One tension member clamps the two swivelling cable heads of a nutrunner. It hooks into an anchor at the inner end and takes an M6 nut at the outer end. The datum is the anchor's seat.

- Anchor: an open fork with a 6.2 mm slot, and a round pocket 11.4 mm wide under its seat.
- Outer end: a washer with a keyed hole, 8.1 mm round and 6.1 mm across flats, from 76.5 to 79.5 mm. The nut's thread runs from 82.5 to 90 mm and must still have two free turns beyond the tip when tight.
- Turning either head must not turn this part or the washer relative to the anchor.
- An insulating sleeve, 7.9 mm inside, grips the length between, and leads wind on it.
- Clamping force 2.5 kN, from 3 N m at the nut.
- Oil mist; 800 a year.

The tip ends at 88 mm, two pitches short of the end of the nut's thread, so the nut clamps before it runs out. The M6 thread is 6 mm long, with a relief of 4.6 mm diameter behind it. This is the weakest section: 2,500 / 16.6 = 150 N/mm².

The shank is 8 mm, to grip the insulating sleeve. Two pairs of flats, 6 mm across and 8 mm long, lie next to the head and behind the thread. The first pair keys the spindle in the fork and the second keys the washer, so a turning head cannot reach the nut.

The head is 11 mm wide and 2.2 mm thick and drops into the pocket. Beside the slot it bears with about 100 N/mm². That suits 42CrMo4, turned in stages from a collet because the piece is slender, then milled, threaded and zinc plated.

The part in build123d (millimetres):

```python
"""Lock spindle. Its origin lies in the threaded tip, with z pointing outward; the anchor's seat is at z = -88."""

from math import hypot
from build123d import *

EDGE = 0.4  # default chamfer of a profile; the spindle sets its own
PITCH = {2.5: 0.45, 3: 0.5, 4: 0.7, 5: 0.8, 6: 1, 8: 1.25}  # metric coarse
S_TOP = 70.5
S_EAR = -17
LOCK_D, LOCK_M, LOCK_HEAD_D, LOCK_HEAD_T, LOCK_THREAD_L, LOCK_RELIEF_W = 8, 6, 11, 2.2, 7.5, 1.5
LOCK_RUN_OUT = 2 * PITCH[LOCK_M]  # the nut is tapped so far past the spindle's tip, and clamps before its thread ends
LOCK_FLATS, LOCK_FLATS_L = 6, 8  # one pair keys the spindle in the anchor's fork, the other keys the washer, so that no turn of the head reaches the nut
WASHER_T = 1.5
NUT_HEAD_T = 4
NUT_KEY_DEPTH = 3
S_NUT = S_TOP + WASHER_T + NUT_HEAD_T
S_LOCK = S_NUT - NUT_KEY_DEPTH - LOCK_RUN_OUT
LOCK_L = S_LOCK - S_EAR + LOCK_HEAD_T


def profile(start, *steps, bore=False, edge=EDGE, ends=(EDGE, EDGE)):
    """Corners (diameter, z) of a turned surface, from its front to its rear. A step is (diameter, z where it ends),
    with two diameters for a cone. Every corner that stands proud is chamfered; an end of 0 is left sharp."""
    way, corners, z = (-1 if bore else 1), [], start
    steps = [(*(d if isinstance(d, tuple) else (d, d)), end) for d, end in steps]
    for k, (front, rear, end) in enumerate(steps):
        before = ends[0] if k == 0 else min(edge, way * (front - steps[k - 1][1]) / 2) * (z - end > 2 * edge)
        after = ends[1] if k == len(steps) - 1 else min(edge, way * (rear - steps[k + 1][0]) / 2)
        corners += [(front - 2 * way * before, z), (front, z - before)] if before > 0.09 else [(front, z)]
        corners += [(rear, end + after), (rear - 2 * way * after, end)] if after > 0.09 else [(rear, end)]
        z = end
    return [c for k, c in enumerate(corners) if k == 0 or hypot(c[0] - corners[k - 1][0], c[1] - corners[k - 1][1]) > 1e-6]


def half(corners, plane=Plane.XZ):
    """The half section between a profile and the axis."""
    with BuildSketch(plane) as sketch:
        with BuildLine():
            Polyline((0, corners[0][1]), *[(d / 2, z) for d, z in corners], (0, corners[-1][1]), close=True)
        make_face()
    return sketch.sketch


def groove(d, front, width, to):
    """The section of a groove of floor diameter d, open toward the diameter `to`."""
    with BuildSketch(Plane.XZ) as sketch:
        with Locations(((d + to) / 4, front - width / 2)):
            Rectangle(abs(d - to) / 2, width)
    return sketch.sketch


def front_face(z):
    return Plane.XY.offset(z)


LOCK_OUTSIDE = profile(0, (LOCK_M, -LOCK_THREAD_L), (LOCK_D, LOCK_HEAD_T - LOCK_L), (LOCK_HEAD_D, -LOCK_L), edge=0.3, ends=(0.6, 0.8))
LOCK_RELIEF = (LOCK_M - 1.4, LOCK_RELIEF_W - LOCK_THREAD_L, LOCK_RELIEF_W)
LOCK_FLATS_FROM = (LOCK_HEAD_T - LOCK_L, -LOCK_THREAD_L - LOCK_FLATS_L)

with BuildPart() as part:
    revolve(half(LOCK_OUTSIDE))
    revolve(groove(*LOCK_RELIEF, LOCK_D), mode=Mode.SUBTRACT)
    with BuildSketch(*[front_face(z) for z in LOCK_FLATS_FROM]):
        Circle(LOCK_D)
        Rectangle(2 * LOCK_D, LOCK_FLATS, mode=Mode.SUBTRACT)
    extrude(amount=LOCK_FLATS_L, mode=Mode.SUBTRACT)

result = part.part
```
